- Gives a moulded HDPE water tank in a floor cleaning robot a threaded mouth for filling and emptying.
- Datum: the tank's flat roof, 4 mm thick, with a round hole of 98 mm.
- The screw cap has a 106 × 2 mm thread. Its gasket closes on the neck's top, 18 mm above the roof, and its skirt comes down to 2.9 mm above the roof.
- A filter cartridge 56 mm across is put in and taken out through the mouth, held in the fingers.
- The joint to the tank must be watertight for good.
- Water with mild cleaner; the cap is turned by hand at every filling.
- Each robot has two: 1,000 a year.

HDPE doesn't take glue well but welds to itself, so the neck is HDPE too and is hot-plate welded to the roof. Its foot is 110 mm across and laps the 98 mm hole by 6 all round. A spigot 97.6 across and 2.5 long finds the hole before welding, and ends level with the roof's underside after it.

The weld melts about 0.75 mm off each face, so the foot is turned 3.5 mm high, with 1.5 to spare at the underside, and the weld brings it down to 2. With a foot turned only 2 high, the neck's top would end 16.5 mm above the roof instead of 18, and the cap's skirt 1.4 above it, where it meets the bead of about 2 mm that the weld squeezes out and may not close on its gasket.

PE pipe of 110 × 10 mm already has the outside and the 90 mm bore, so the lathe only cuts the profile and parts the neck off. The bore leaves 17 mm on each side of the filter for fingers.

The welded foot is 2 mm high, about as high as the bead, and stays 0.9 below the cap's skirt. Above it a relief 3 mm wide, one and a half pitches, lets the threading tool run out. The thread then has 13 mm up to the top, where a 1 mm chamfer starts the cap. Under the relief 6.6 mm of wall is left, stiff enough to stay round.

CAD program (FreeCAD, mm):

```python
"""Tank neck."""

import FreeCAD as App
import Part
from FreeCAD import Vector

TANK_TOP = 482
NECK_D = 106
NECK_TOP = 500
NECK_PITCH = 2
NECK_PIPE_D, NECK_BORE, MOUTH_D, NECK_SPIGOT = 110, 90, 98, 2.5  # PE pipe 110 x 10, SDR 11; its spigot finds the mouth


def turned(points):
    """Revolves the outline (radius, z) about z."""
    corners = [Vector(x, 0, z) for x, z in points]
    face = Part.Face(Part.makePolygon(corners + corners[:1]))
    return face.revolve(Vector(0, 0, 0), Vector(0, 0, 1), 360)


NECK_H, NECK_FOOT, THREAD_RELIEF = NECK_TOP - TANK_TOP, 2, 1.5 * NECK_PITCH
NECK_SPIGOT_D = MOUTH_D - 0.4
NECK_WELD = 1.5  # spare height under the foot: the weld melts 0.75 off it and as much off the roof
NECK_RELIEF_D = NECK_D - 2.8

# Turned and welded on, as a rotating mould that parts along z can't release a thread
r, root, bore, spigot, step = NECK_D / 2, NECK_RELIEF_D / 2, NECK_BORE / 2, NECK_SPIGOT_D / 2, NECK_FOOT + THREAD_RELIEF
neck = turned([(bore, -NECK_WELD - NECK_SPIGOT), (spigot, -NECK_WELD - NECK_SPIGOT), (spigot, -NECK_WELD), (NECK_PIPE_D / 2, -NECK_WELD), (NECK_PIPE_D / 2, NECK_FOOT),
               (root, NECK_FOOT), (root, step), (r, step), (r, NECK_H - 1), (r - 1, NECK_H), (bore, NECK_H)])

result = neck
Part.show(result)
```
